- This spring is the toy's only source of power. It must give at least 20 N mm throughout a run of three turns, and no more than 90 N mm when fully wound.
- Life: 500 full windings.
- Datum: the winding shaft's axis. The shaft has a 6.0 mm core with a slit 0.8 mm wide right across it, open at one end.
- Width available along the shaft: 5.6 mm.
- Another shaft limits the coil to a radius of 10.1 mm.
- Outer anchor: a steel bridge, 4 mm wide and 0.5 mm thick, centred 10.7 mm ahead of the axis and 5.6 mm above it. Its flat lies along the spring's pull.
- The key turns clockwise, seen from the key.
- The ends must hold without rivets, also when the spring has run down.
- 50,000 a year.

Room and torque settle the strip together. At 5.5 × 0.25 mm and about 566 mm long, it gives 16 N mm a turn. It is set up by one and a half turns, so it delivers 24 N mm at the end of a run and 74 N mm three turns earlier.

Run down, it lies in 14 turns at 0.46 mm pitch, within a 9.7 mm radius. The program draws it so, with the one and a half turns already on. The coil must therefore be formed with about 12.5 turns and wound up as it is fitted; formed as drawn, it would give nothing at the end of a run. Packed solid, the same length makes about 17 turns, so the coil itself stops the key after three.

The wound stress is 6 × 74/(5.5 × 0.25²) = 1,290 MPa. That calls for hardened and tempered spring steel at about 50 HRC, and the 500 windings have to be tested.

The inner end is a straight tang, 5 mm long, that crosses the core inside the slit and cannot slip out. The outer end folds round the bridge's edge with a 4 mm tail. Hooks and coil are bent soft, because hardened strip would crack at such tight bends.

CAD program (CadQuery, mm):

```python
"""Mainspring, as it lies run down in place, still wound by one and a half turns; not its free shape."""

from math import asin, atan2, cos, degrees, dist, radians, sin, sqrt
import cadquery as cq

STEEL = 0.5  # thickness of the bridge


def polar(radius, angle, centre=(0, 0)):
    return centre[0] + radius * cos(radians(angle)), centre[1] + radius * sin(radians(angle))


def bearing_of(a, b):
    return degrees(atan2(b[1] - a[1], b[0] - a[0]))


ANCHOR_W, ANCHOR_OFFSET, ANCHOR_REACH, ANCHOR_FACES = 4.0, 7.0, 9.9, 207  # the front bridge lies along the spring's pull
ANCHOR = polar(ANCHOR_REACH, ANCHOR_FACES - 90, polar(ANCHOR_OFFSET, ANCHOR_FACES))
CORE_D = 6.0
SLIT_W = 0.8
SPRING_W, SPRING_T, SPRING_PITCH, SPRING_HALF_TURNS = 5.5, 0.25, 0.46, 28
SPRING_HOOK_R, SPRING_TANG_L, SPRING_TAIL_R, SPRING_TAIL_L = 0.4, 5.0, 0.5, 4.0


def strip(moves, thick, start=(0, 0), heading=0):
    """Edge view of a bent strip. A move is a straight length, or (mean radius, angle) of a bend, to the left if positive."""
    sides = []
    for side in (thick / 2, -thick / 2):
        here, way, edges = polar(side, heading + 90, start), heading, []
        for move in moves:
            if isinstance(move, tuple):
                turn = 90 if move[1] > 0 else -90
                radius = move[0] - side * turn / 90
                centre = polar(radius, way + turn, here)
                middle, there = (polar(radius, way - turn + move[1] * part, centre) for part in (0.5, 1))
                way += move[1]
            else:
                middle, there = None, polar(move, way, here)
            edges.append((here, middle, there))
            here = there
        sides.append(edges)
    left, right = sides

    # out along the left side, across the end, and back along the right side
    back = [(there, middle, here) for here, middle, there in reversed(right)]
    across = (left[-1][2], None, right[-1][2])
    outline = cq.Workplane("XY").moveTo(*left[0][0])
    for _, middle, there in [*left, across, *back]:
        outline = outline.threePointArc(middle, there) if middle else outline.lineTo(*there)
    return outline.close()


def spring_path():
    """Start and moves of the run-down spring as seen from the key: a tang through the arbor's slit, half turns that grow
    from the core, a tangent, and a hook round the front bridge's edge."""
    lead, growth = degrees(asin(SLIT_W / CORE_D)), SPRING_PITCH / 2
    radii = [(CORE_D + SPRING_T) / 2 + k * growth for k in range(SPRING_HALF_TURNS)]
    y, z = polar(ANCHOR_W / 2 - sqrt((SPRING_TAIL_R - SPRING_T / 2) ** 2 - (STEEL / 2) ** 2), ANCHOR_FACES - 90, ANCHOR)
    centre, eye = (growth, 0), (-y, z)
    span, step = dist(centre, eye), radii[-1] - SPRING_TAIL_R
    heading = bearing_of(centre, eye) + degrees(asin(step / span))
    coils = zip(radii, [180 - lead, *[180] * (SPRING_HALF_TURNS - 2), 90 + heading])
    start = polar(radii[0] - SPRING_HOOK_R, lead, (-SPRING_TANG_L, -SPRING_HOOK_R))
    return start, [SPRING_TANG_L, (SPRING_HOOK_R, 90 + lead), *coils, sqrt(span**2 - step**2),
                   (SPRING_TAIL_R, 450 - ANCHOR_FACES - heading), SPRING_TAIL_L]


start, moves = spring_path()
result = strip(moves, SPRING_T, start).extrude(SPRING_W)
```
